An energy chain lies folded in a long trough. Over half the trough's length there is no lower run, and the upper run needs something to slide on. A cable lies on the floor there.
- The trough is 29.35 mm wide inside with 1.2 mm walls. The chain is 25 mm wide and 12.5 mm high, and runs along the middle.
- The sliding face must be 12.5 mm above the trough's floor, level with the top of the lower run.
- The cable, 11 mm thick, lies along the middle underneath.
- One wall has five 4 mm holes, 435 mm apart, 22.8 mm above the floor. The first is 1,985 mm from the screws of the chain's fixed bracket. On that side the bracket reaches 10 mm past its screws, and the trough ends 2,080 mm from them. The upper run always stays at least 400 mm short of that end.
- Nothing may stand out towards the chain.
- Load: the chain's and its leads' own weight. 12 a year.

A shelf over a cable, held by one wall, is an angle. I saw it from 1.2 mm aluminium angle, 2,015 mm long, which ends just short of the chain's fixed bracket. Its other end lies 50 mm short of the trough's, where the upper run never comes.

The level leg is 20.6 mm wide. It covers the cable and carries 18.5 mm of the chain's 25 mm width. With its top at 12.5 mm, 11.3 mm remains below it, which just clears the 11 mm cable.

The upright leg, 19 mm high, lies against the trough's wall. The chain passes it with about 1 mm to spare, so screw heads won't do. Five 3 mm holes take M3 studs pressed in flush, with their nuts outside the trough.

The studs have 1 mm of room in the 4 mm holes. All five therefore enter at once, even if the two drilled rows differ a little, and the shelf is set level before the nuts are tightened.

The part in FreeCAD (millimetres):

```python
"""Glide bar. Its shelf is level with the top of the chain's lower run, and the 11 mm cable lies under it.

z = 0 is the shelf's underside, 11.3 above the trough's floor. y = 0 is the end away from the chain's fixed bracket, 2030 from its screws.
GLIDE_STUD_Z is measured from the trough's underside, GLIDE_Y and GLIDE_STUD_YS from one point on the frame.
"""

import FreeCAD as App
import Part
from FreeCAD import Vector

CHAIN_H = 12.5
TRAY_WALL = 1.2
GLIDE_W, GLIDE_H, GLIDE_Y, GLIDE_L = 20.637, 19.05, 380, 2015
GLIDE_STUD_YS, GLIDE_STUD_Z = range(425, 2400, 435), 24
X = Vector(1, 0, 0)


def holes(part, mouths, out, d, depth):
    """Holes in the part, from mouths on a face that looks along out."""
    return part.cut([Part.makeCylinder(d / 2, depth, p, -out) for p in mouths])


def make_angle(w, h, wall, length):
    """Stock angle along y, its corner on the axis and its legs along +x (w) and +z (h)."""
    points = [(0, 0), (w, 0), (w, wall), (wall, wall), (wall, h), (0, h), (0, 0)]
    profile = Part.makePolygon([Vector(x, 0, z) for x, z in points])
    return Part.Face(profile).extrude(Vector(0, length, 0))


GLIDE_STUDS = [Vector(0, y - GLIDE_Y, GLIDE_STUD_Z - CHAIN_H) for y in GLIDE_STUD_YS]

bar = make_angle(GLIDE_W, GLIDE_H, TRAY_WALL, GLIDE_L)
bar = holes(bar, GLIDE_STUDS, -X, 3, TRAY_WALL)

result = bar
Part.show(result)
```
